The upright between the foot and the camera head of a field rover's mast. Datum: its lower end and axis, mm.

- Glued into sockets of 61.6 x 181.6 with R4.8 corners, leaving about 0.8 for glue; the foot's socket is 53.6 deep
- The seats in foot and head are 299.6 apart
- An 868 MHz strip aerial is stuck inside and must work through the walls
- Six leads run down the inside
- Two leads pass the rear wall in grommets that need 12 mm holes in a 2 mm panel: 161.6 up and 55 to the left; 71.6 up and 45 to the right
- Forward push of 200 N at 333 up; sideways blow of 500 N at 342 up
- Sun and rain. Five a year

The aerial rules out metal, and the grommets want a 2 mm wall. A PVC box profile of 60 x 180 x 2 mm answers both, and needs only sawing to 299.6 mm and two drilled holes.

Strength is ample. Bending peaks where the column leaves the foot. The sideways blow gives 500 N x 0.288 m = 144 N m there, on a section modulus of about 41,000 mm³, or 3.5 MPa. The forward push acts on the weak axis with 56 N m on 22,000 mm³, or 2.5 MPa. At room temperature PVC carries more than ten times that.

The outside leaves 0.8 mm to the sockets all round for a thick bed of glue, which takes up the tolerance of an extruded profile. Both 12 mm holes go through the rear wall only, so the front stays closed against rain.

The model, in FreeCAD:

```python
"""Mast column."""

import FreeCAD as App
import Part
from FreeCAD import Vector

DECK_Z = 423
GROMMET_HOLE = 12
MAST_D = 66
MAST_W = 186
MAST_R = 7
SLEEVE_WALL = 2.2
BOND = 0.8
COLUMN_D, COLUMN_W, COLUMN_WALL = MAST_D - 2 * (SLEEVE_WALL + BOND), MAST_W - 2 * (SLEEVE_WALL + BOND), 2
GASKET_SET = 1.4
FOOT_FLOOR = 14
FOOT_Z = DECK_Z + GASKET_SET
COLUMN_TOP = 738
NETWORK_AT = (55, 600)
SUPPLY_AT = (-45, 510)
COLUMN_HOLES = [(NETWORK_AT, GROMMET_HOLE), (SUPPLY_AT, GROMMET_HOLE)]


def rounded_bar(d, w, r, height):
    bar = Part.makeBox(d, w, height, Vector(-d / 2, -w / 2, 0))
    uprights = [e for e in bar.Edges if e.BoundBox.ZLength > height / 2]
    return bar.makeFillet(r, uprights)


height = COLUMN_TOP - FOOT_Z - FOOT_FLOOR
column = rounded_bar(COLUMN_D, COLUMN_W, MAST_R - SLEEVE_WALL - BOND, height)
column = column.cut(rounded_bar(COLUMN_D - 2 * COLUMN_WALL, COLUMN_W - 2 * COLUMN_WALL, MAST_R - SLEEVE_WALL - BOND - COLUMN_WALL, height))
for (y, z), d in COLUMN_HOLES:
    start = Vector(-COLUMN_D / 2 - 2 * COLUMN_WALL, y, z - FOOT_Z - FOOT_FLOOR)
    column = column.cut(Part.makeCylinder(d / 2, 4 * COLUMN_WALL, start, Vector(1, 0, 0)))

result = column
Part.show(result)
```
